This is the front shell round a panel computer on the side of a laboratory instrument. Datum: the display's centre, on the plane of the flat back plate; z points to the user.

1. The computer's body is 148 × 240 mm and reaches z = 28.7. Its glass, 125 × 213 mm, reaches z = 32.5. The back plate carries the computer.
2. The back plate is 210 × 310 mm. The shell is flush with it and takes four M3 screws at x = ±97, y = ±147, which enter 4 mm deep and are undone for service.
3. A 6 mm cable leaves through the lower side at x = −78, z = 10, in a grommet for a 12 mm hole and a wall up to 3 mm.
4. The glass edge is protected from knocks.
5. Gloved hands, damp wiping, room temperature.
6. 50 a year.

Fifty shells a year don't repay a mould of this size, so the housing is sintered from PA12 powder and painted. It needs no draft, and the bosses can merge with the side walls.

The shell is 210 × 310 mm with 3 mm walls, open at the back. Its inner face lies at z = 29, which alone would leave 0.3 mm in front of the computer's body. That is too little: a sintered depth of 29 mm strays by about 0.3 mm, and a frame this large can bow by more, so the shell could press on the computer. A pocket of 152 × 244 mm round the opening therefore takes the inner face to z = 30, which leaves 1.3 mm of room and, under the raised panel, 4 mm of wall. The opening is 126 × 214 mm, 0.5 mm clear of the glass all round.

At the shell's main face, z = 32, the glass would stand 0.5 mm proud. A raised panel of 175 × 278 mm brings the rim to z = 34, so the glass lies 1.5 mm below it. Both steps are chamfered.

Four 12 mm bosses have holes 4 mm wide and 7 mm deep for melted-in M3 inserts, since screws cut straight into nylon would wear with repeated service. The 12 mm cable hole goes through the lower wall.

The model, in CadQuery:

```python
"""Screen housing. Here z = 0 is the shell's main face, which is z = 32 in the brief; the back plate's plane is z = -32."""

import cadquery as cq

GRIP_HOLE = 12
SCREEN_W, SCREEN_H, SCREEN_D, SCREEN_WALL = 210, 310, 32, 3
DISPLAY_W = 126
DISPLAY_H = 214
POCKET_W, POCKET_H, POCKET_DEPTH = 152, 244, 1  # room for scatter and bow in front of the computer's body
SCREEN_CABLE_X = -78
SCREEN_CABLE_Z = -22


def rounded(width, height, radius, z):
    """A block with rounded corners between two heights."""
    return (
        cq.Workplane("XY", origin=(0, 0, z[0]))
        .rect(width, height)
        .extrude(z[1] - z[0])
        .edges("|Z")
        .fillet(radius)
    )


housing = (
    rounded(SCREEN_W, SCREEN_H, 4, (-SCREEN_D, 0))
    .faces(">Z").edges().chamfer(2)
    .union(rounded(SCREEN_W - 35, SCREEN_H - 32, 4, (0, 2)).faces(">Z").edges().chamfer(1))
    .cut(rounded(SCREEN_W - 2 * SCREEN_WALL, SCREEN_H - 2 * SCREEN_WALL, 1, (-SCREEN_D, -SCREEN_WALL)))
    .cut(rounded(POCKET_W, POCKET_H, 4, (-SCREEN_WALL, POCKET_DEPTH - SCREEN_WALL)))
    .cut(rounded(DISPLAY_W, DISPLAY_H, 1, (-SCREEN_WALL, 2)))
)

housing = (
    housing.copyWorkplane(cq.Workplane("XY", origin=(0, 0, -SCREEN_D)))
    .rarray(SCREEN_W - 16, SCREEN_H - 16, 2, 2)
    .circle(12 / 2)
    .extrude(SCREEN_D - SCREEN_WALL)
    .copyWorkplane(cq.Workplane("XY", origin=(0, 0, -SCREEN_D)))
    .rarray(SCREEN_W - 16, SCREEN_H - 16, 2, 2)
    .circle(4 / 2)
    .cutBlind(7)
    .copyWorkplane(cq.Workplane("XZ", origin=(SCREEN_CABLE_X, -SCREEN_H / 2, SCREEN_CABLE_Z)))
    .circle(GRIP_HOLE / 2)
    .cutBlind(-SCREEN_WALL)
)

result = housing
```
